Where a drone's landing leg meets its skid, this part joins the two tubes: the leg is 28 mm outside and 26.4 inside, the skid 25 mm outside. From the crossing of their axes, the leg's end is 30 mm up, tilted 16.5° from square toward the skid's middle, the skid's own end is 15 mm outward, and its cross hole for an M4 bolt is 25 mm inward, square to the plane of both tubes. One foot in four also houses a compass, 14 × 10 × 30 mm with one corner cut by 3 mm and crush ribs 0.24 mm high on all four sides, which must keep its heading, starts 15 mm up the leg's axis, goes in from below before the skid and sends its lead up the leg; landings press with 553 N along the leg and 201 N across it, on wet ground, and 400 are needed each year.

Two tubes at an odd angle, with a keyed pocket between them, suit nylon powder printing in PA12. One shape serves all four corners, so every foot has the pocket.

The skid runs through a 32 mm barrel, 49 mm long, with a 25.4 mm bore and 3.3 mm of wall. Flat seats 15 mm either side of the axis take the bolt's head and nut.

Toward the leg a 28 mm neck ends in a shoulder that carries the tube's rim, at about 8 MPa in a landing. A 26 mm spigot goes 28 mm into the tube and leaves 0.2 mm all round for glue. The cross force bends it with 201 N × 30 mm = 6 N m, about 4 MPa.

The pocket is 0.4 mm larger than the compass, play that the crush ribs take up, has the same cut corner, and opens through the sole. The skid then closes it. A 9 mm hole leads the wire on up the leg.

The model, in build123d:

```python
"""Foot."""

import math
from functools import cache
from build123d import *

def sin(angle):
    return math.sin(math.radians(angle))


def cos(angle):
    return math.cos(math.radians(angle))


ARM_Z = 370  # arms' axes above the floor
CLEAR = {3: 3.4, 4: 4.5, 5: 5.5, 6: 6.6}  # clearance holes
GAP = 60
LEG_LEAN, LEG_BEARING, LEG_D = 20, 34, 28
LEG_WALL = 0.8
SKID_D, FOOT_D, FOOT_FROM, FOOT_TO, FOOT_NECK = 25, 32, -15, 34, 30
FOOT_SPIGOT, FOOT_BOLT_Y, FOOT_SEAT, PRINT_PLAY = 28, 25, 15, 0.4
COMPASS = (14, 10, 30)
COMPASS_KEY = 3
COMPASS_Z = 15
LEAD_NOTCH = 9
LEG_BELOW = (ARM_Z - GAP / 2 - FOOT_D / 2) / cos(LEG_LEAN)  # to the skid's axis
LEG_UP = Vector(-sin(LEG_LEAN) * sin(LEG_BEARING), sin(LEG_LEAN) * cos(LEG_BEARING), cos(LEG_LEAN))
RISING = (Align.CENTER, Align.CENTER, Align.MIN)
X = Vector(1, 0, 0)


def facing(at, direction):
    """A place whose z looks along direction."""
    return Plane(at, z_dir=direction).location


LEG_END = -round(LEG_BELOW - FOOT_NECK, 1)
FOOT_LEG = Plane((0, 0, 0), x_dir=X, z_dir=(0, LEG_UP.Y, math.hypot(LEG_UP.X, LEG_UP.Z)))


def compass_section(grow=0.0, plane=Plane.XY):
    """The cut corner is the key."""
    with BuildSketch(plane) as s:
        Rectangle(COMPASS[0] + grow, COMPASS[1] + grow)
        chamfer(s.vertices().sort_by_distance(COMPASS)[0], COMPASS_KEY)
    return s.sketch


@cache
def make_foot():
    """A tee, bonded in the leg and bolted to the skid, which runs through it along y and so sets the compass's heading."""
    leg = FOOT_LEG
    neck, spigot = LEG_BELOW + LEG_END, LEG_D - 2 * LEG_WALL - PRINT_PLAY
    with BuildPart() as p:
        with BuildSketch(Plane.XZ.offset(-FOOT_FROM)):
            Circle(FOOT_D / 2)
        extrude(amount=FOOT_FROM - FOOT_TO)
        chamfer(p.edges().filter_by(GeomType.CIRCLE), 1.2)
        with Locations(leg):
            Cylinder(LEG_D / 2, neck, align=RISING)
            Cylinder(spigot / 2, neck + FOOT_SPIGOT, align=RISING)
        chamfer(p.edges().filter_by(GeomType.CIRCLE).sort_by(Axis.Z)[-1], 1)
        with Locations(leg.offset(neck + FOOT_SPIGOT)):
            Hole(LEAD_NOTCH / 2, FOOT_SPIGOT)
        extrude(compass_section(PRINT_PLAY, leg.offset(COMPASS_Z + COMPASS[2])), -COMPASS_Z - COMPASS[2] - FOOT_D, mode=Mode.SUBTRACT)
        with Locations(Plane.XZ):
            Hole((SKID_D + PRINT_PLAY) / 2)
        with Locations(*(facing((k * FOOT_SEAT, FOOT_BOLT_Y, 0), X * k) for k in (1, -1))):
            Hole(CLEAR[4] / 2, FOOT_SEAT)
            Cylinder(4.5, FOOT_SEAT, align=RISING, mode=Mode.SUBTRACT)
    return p.part


result = make_foot()
```
